Design the piece that holds both gearmotors of a small indoor classroom robot and carries its circuit board; 400 are needed a year. From the axle's midpoint, x along the axle and z up: each motor is 24.1 mm long with its outer face at x = ±37.4, its body 12 mm round with level flats 10 mm apart, its gearbox 12 x 10 x 9.1, and a 5 mm boss and soldered leads at the inner end; wheel rims start at x = ±42.6, with a 6.7 mm hub boss reaching in to ±39.4; a 1.6 mm board lies at z = 15.2, with 2.7 mm holes at (±22.86, ±8.89); and a plate 13.4 wide and 2.2 thick crosses the middle, underside at z = -5, with 2.9 mm holes at y = ±4 and shoulders at y = ±7.7. Each wheel pushes up with 15 N at x = ±45.85 or inward with 45 N, and pupils must be able to change a motor.

Slots, posts and snaps in one piece, at 400 a year, point to filament printing. I choose PETG, printed on its underside so that the latches bend along their layers.

Each motor slides in from its end. A sill stops it at x = 13.3 and takes the 45 N; it rises 2 mm above the slot's floor and passes 0.5 mm under the boss. A floor tongue, 6 x 1.4 mm, hooks 0.7 mm up before the gearbox, and pressing it down frees the motor.

The wheel's 15 N levers the motor up, so jaws that grip over 4 mm, centred at x = 22.5, must hold 15 x 32.6/9.2 = 53 N. They bear on the can's shoulders at 45 degrees with 0.05 mm grip; beads grip its tail.

Four 6 mm posts have 2.1 mm pilots for 2.5 mm screws. The board must be screwed on before loading: alone, the floor, 9 x 1.4 mm net of the cross plate's bolt holes, would see 15 x 23/2.94 = 117 MPa.

Sills 14 mm apart locate the cross plate with 0.3 mm play a side.

The model, in FreeCAD:

```python
"""Motor cradle. Printed on its underside, which is z = 0 here; the axle is at z = 6.4. Each slot has the section of an N20 can, open at the top, and grips it at both ends."""

import math

import FreeCAD as App
import Part
from FreeCAD import Vector

MOTOR_X = 37.4
MOTOR_W, MOTOR_H = 12, 10
GEARBOX_L = 9.1
CAN_L = 15
MOTOR_L = GEARBOX_L + CAN_L
BOARD_L = 50.8
HOLE_X, HOLE_Y = 22.86, 8.89
CRADLE_W, WALL_H = 14.8, 9.6
FLOOR_T = 1.4
WALL_FROM, WALL_EDGE, LIP_FROM, LIP_GAP = 8.5, 0.6, 10.5, 11
SLOT_PLAY, SLOT_LEAD = 0.1, 0.9  # play a side, and the lead-in's length
BEAD_GRIP, BEAD_D, BEAD_L, BEAD_ANGLE = 0.05, 1, 2.5, 22  # the walls spring, and a bead under each lip presses the motor's tail to the floor
JAW_FROM, JAW_GAP = 20.4, 7.8  # at the posts the lips rise to the motor's top, and take the wheel's load
JAW_GRIP, JAW_ANGLE = 0.05, 45  # they press on the can's shoulders, too steeply to wedge
STOP_H = 3.4  # the motor's end cap stops here
LATCH_W, LATCH_CORNER, LATCH_PLAY = 6, 1.5, 0.2  # a tongue of the floor runs under the gearbox
HOOK_W, HOOK_H, HOOK_L, HOOK_LAND = 2.4, 0.7, 1.7, 0.4  # and snaps up before its face
POST_D, POST_H = 6, 21.6
PILOT_D, PILOT_DEEP = 2.1, 7
BOLT_Y, BOLT_HOLE_D = 4, 2.9
CASTER_T = 2.2
WAIST_W = 13.4
PLATE_PLAY = 0.3
SCREW_D = 2.5

X, Z = Vector(1, 0, 0), Vector(0, 0, 1)


def polar(radius, angle):
    return radius * math.cos(math.radians(angle)), radius * math.sin(math.radians(angle))


def box(x_from, x_to, width, height, z=0):
    return Part.makeBox(x_to - x_from, width, height, Vector(x_from, -width / 2, z))


axis_z, slot_end = FLOOR_T + MOTOR_H / 2, BOARD_L / 2
sill_from, stop_at = WAIST_W / 2 + PLATE_PLAY, MOTOR_X - MOTOR_L
slot_r, bead_at = MOTOR_W / 2 + SLOT_PLAY, (MOTOR_W + BEAD_D) / 2 - BEAD_GRIP
jaw_top, hook_at = FLOOR_T + MOTOR_H, MOTOR_X + LATCH_PLAY

floor = box(0, slot_end, CRADLE_W, FLOOR_T)
sill = box(sill_from, WALL_FROM, CRADLE_W, FLOOR_T + CASTER_T)  # the sill locates the caster plate
walls = box(WALL_FROM, slot_end, CRADLE_W, WALL_H)
posts = [Part.makeCylinder(POST_D / 2, POST_H, Vector(HOLE_X, y, 0)) for y in (-HOLE_Y, HOLE_Y)]
cradle = floor.multiFuse([sill, walls] + posts).removeSplitter()

slot = Part.makeCylinder(slot_r, slot_end, Vector(LIP_FROM, 0, axis_z), X)
slot = slot.fuse(box(LIP_FROM, LIP_FROM + slot_end, LIP_GAP, WALL_H - axis_z, axis_z))
slot = slot.cut(box(LIP_FROM, LIP_FROM + slot_end, MOTOR_W, FLOOR_T))
cradle = cradle.cut(slot)

# jaws
jaw_apex = axis_z + (MOTOR_W / 2 - JAW_GRIP) / math.sin(math.radians(JAW_ANGLE))
jaw_slope = 1 / math.tan(math.radians(JAW_ANGLE))
jaws = []
for side in (-1, 1):
    inner, outer = JAW_GAP / 2, CRADLE_W / 2
    profile = Part.makePolygon([
        Vector(JAW_FROM, side * inner, jaw_apex - inner * jaw_slope),
        Vector(JAW_FROM, side * outer, jaw_apex - outer * jaw_slope),
        Vector(JAW_FROM, side * outer, jaw_top),
        Vector(JAW_FROM, side * inner, jaw_top),
        Vector(JAW_FROM, side * inner, jaw_apex - inner * jaw_slope),
    ])
    jaws.append(Part.Face(profile).extrude(Vector(slot_end - JAW_FROM, 0, 0)))
cradle = cradle.multiFuse(jaws).removeSplitter()

# lead-in
lead_r = MOTOR_W / 2 - 2 * JAW_GRIP
lead_in = Part.makeCone(
    lead_r,
    lead_r + 2 * SLOT_LEAD * math.tan(math.radians(30)),
    2 * SLOT_LEAD,
    Vector(slot_end - SLOT_LEAD, 0, axis_z),
    X,
)
cradle = cradle.cut(lead_in)

# the floor runs through the lead-in, and on as the latch
latch = box(0, hook_at + HOOK_L, LATCH_W, FLOOR_T)
latch_corners = [
    e for e in latch.Edges
    if e.CenterOfMass.x > hook_at and abs(e.CenterOfMass.z - FLOOR_T / 2) < 1e-6
]
latch = latch.makeFillet(LATCH_CORNER, latch_corners)
hook = Part.Face(Part.makePolygon([
    Vector(hook_at + x, -HOOK_W / 2, FLOOR_T + z)
    for x, z in ((0, 0), (HOOK_L, 0), (HOOK_LAND, HOOK_H), (0, HOOK_H), (0, 0))
])).extrude(Vector(0, HOOK_W, 0))
cradle = cradle.multiFuse([floor, latch, hook]).removeSplitter()

# room for the motor's leads
cradle = cradle.cut(box(WALL_FROM, LIP_FROM, MOTOR_W, WALL_H, FLOOR_T)).removeSplitter()
wall_edges = [
    e for e in cradle.Edges
    if abs(e.CenterOfMass.x - WALL_FROM) < 1e-5
    and e.CenterOfMass.z > WALL_H / 2
    and e.BoundBox.ZLength > 1
]
cradle = cradle.makeFillet(WALL_EDGE, wall_edges)
cradle = cradle.fuse(box(LIP_FROM, stop_at, MOTOR_W, STOP_H)).removeSplitter()

# beads, tapered toward the slot's mouth
beads = []
for angle in (BEAD_ANGLE, 180 - BEAD_ANGLE):
    y, z = polar(bead_at, angle)
    beads.append(Part.makeCylinder(BEAD_D / 2, BEAD_L, Vector(stop_at, y, axis_z + z), X))
    beads.append(Part.makeCone(BEAD_D / 2, BEAD_D / 8, BEAD_L, Vector(stop_at + BEAD_L, y, axis_z + z), X))
cradle = cradle.multiFuse(beads).removeSplitter()

sink_r = SCREW_D / 2 + 0.1
for y in (-HOLE_Y, HOLE_Y):
    top = Vector(HOLE_X, y, POST_H)
    pilot = Part.makeCylinder(PILOT_D / 2, PILOT_DEEP, top, -Z)
    countersink = Part.makeCone(sink_r, 0, sink_r, top, -Z)
    cradle = cradle.cut(pilot.fuse(countersink))

cradle = cradle.fuse(cradle.mirror(Vector(0, 0, 0), X)).removeSplitter()
for y in (-BOLT_Y, BOLT_Y):
    cradle = cradle.cut(Part.makeCylinder(BOLT_HOLE_D / 2, FLOOR_T + 2, Vector(0, y, -1)))

result = cradle
Part.show(result)
```
